A NEMA 17 motor with a lead screw for its shaft hangs over a needle stage and can push or pull along that screw with up to 100 N. With the screw's axis as datum and z = 0 at the height of the frame's screws, the motor's face sits at z = 4 and looks down: pilot 22 x 2 mm, M3 threads 4.5 deep on a 31 mm square. The frame's vertical face is 36.5 mm in front of the axis, and offers holes for two M4 screws at x = ±8, z = 0, driven from the frame's far side. On one side a comb on the needle stage rises past the plate, 23.5 mm from the axis. The place is dry, indoors, and 200 are wanted each year.

The thrust acts 36.5 mm from the frame, so the joint there decides the part. The plate tips about its own edge, 4 mm from the screws: 100 x 36.5/4 = 910 N, or 455 N for each M4. That is modest for M4, so a plain 8 mm plate of 6061 does the job without a rib or an angle.

It is milled. The motor's seat comes in one set-up, so that the 22.1 mm bore, which centres the pilot, stands square to the face under the motor. The M4 threads run 10 mm into the front edge and leave 2 mm of metal above and below.

The motor screws enter from below. Their heads sink 3.5 mm, so an M3 x 8 reaches 3.5 mm into the motor's 4.5 mm threads. The outline is 44 mm wide, just over the motor's 42.3 and 1.5 mm clear of the comb, with rounded rear corners.

CAD program (build123d, mm):

```python
"""Lift motor plate. Its origin is on the screw's axis at the plate's underside, 4 mm below the brief's z = 0."""

import math
from build123d import *

UP = (0, 0, 1)
DOWN = (0, 0, -1)
FRONT = (0, -1, 0)
BELOW = (Align.CENTER, Align.CENTER, Align.MAX)
SIDES = (-1, 1)
PITCH = {2.5: 0.45, 3: 0.5, 4: 0.7, 5: 0.8, 10: 1}  # M10 x 1 is a fine thread, the others are coarse
CLEAR = {2.5: 2.9, 3: 3.4, 4: 4.5, 5: 5.5}
COUNTERBORE = {3: 6, 4: 8}
LEAD_IN = 0.5
POINT_ANGLE = 118
SHEET = 1.5
UPRIGHT_T = 8
DATUM_Y = SHEET + UPRIGHT_T  # the frame's vertical face, measured like LIFT_SCREW_Y from the machine's own zero
NEMA17 = dict(side=42.3, holes=31, hole=3, deep=4.5, pilot=22, boss=2, front=8, rear=9, corner=4.5, room=0)
LIFT_SCREW_Y = 46
LIFT_PLATE_T = 8
LIFT_PLATE_W = 44
LIFT_PLATE_SCREW_X = 8
MOTOR_SINK = 3.5


def square(pitch):
    return [(sx * pitch / 2, sy * pitch / 2) for sx in SIDES for sy in SIDES]


def at(point, way=UP, across=None):
    """A place whose z points that way."""
    return Plane(point, x_dir=across, z_dir=way).location


def places(way, level, points):
    """Places on the face that looks that way at that level; a point gives the two other coordinates in order."""
    axis = [abs(v) for v in way].index(1)
    return [at((*p[:axis], level, *p[axis:]), way) for p in points]


def on(way, level, points):
    return Locations(*places(way, level, points))


def bore(d, depth):
    Cylinder(d / 2, depth, align=BELOW, mode=Mode.SUBTRACT)


def lead_in(d, size=LEAD_IN):
    Cone(d / 2, d / 2 + size, size, align=BELOW, mode=Mode.SUBTRACT)


def drilled(d, depth):
    bore(d, depth)
    with Locations((0, 0, -depth)):
        Cone(0, d / 2, d / 2 / math.tan(math.radians(POINT_ANGLE / 2)), align=BELOW, mode=Mode.SUBTRACT)


def tap_drill_depth(m, depth):
    return depth + 1.6 * PITCH[m]


def tapped(m, depth):
    drilled(m - PITCH[m], tap_drill_depth(m, depth))
    bore(m, depth)


def counterbored(m, sink, depth):
    bore(CLEAR[m], depth)
    bore(COUNTERBORE[m], sink)


def outline(points):
    """A polygon; a third number rounds that corner."""
    with BuildSketch() as sketch:
        Polygon(*[p[:2] for p in points], align=None)
        for p in points:
            if len(p) > 2 and p[2]:
                fillet(sketch.vertices().sort_by_distance((*p[:2], 0))[0], p[2])
    return sketch.sketch


half, edge = LIFT_PLATE_W / 2, DATUM_Y - LIFT_SCREW_Y
with BuildPart() as plate:
    extrude(outline([(-half, edge), (half, edge), (half, half, 4), (-half, half, 4)]), amount=LIFT_PLATE_T)
    with Locations((0, 0, LIFT_PLATE_T)):
        bore(NEMA17["pilot"] + 0.1, LIFT_PLATE_T)
        lead_in(NEMA17["pilot"] + 0.1)
    with on(DOWN, 0, square(NEMA17["holes"])):
        counterbored(3, MOTOR_SINK, LIFT_PLATE_T)
    with on(FRONT, edge, [(s * LIFT_PLATE_SCREW_X, LIFT_PLATE_T / 2) for s in SIDES]):
        tapped(4, 10)

result = plate.part
```
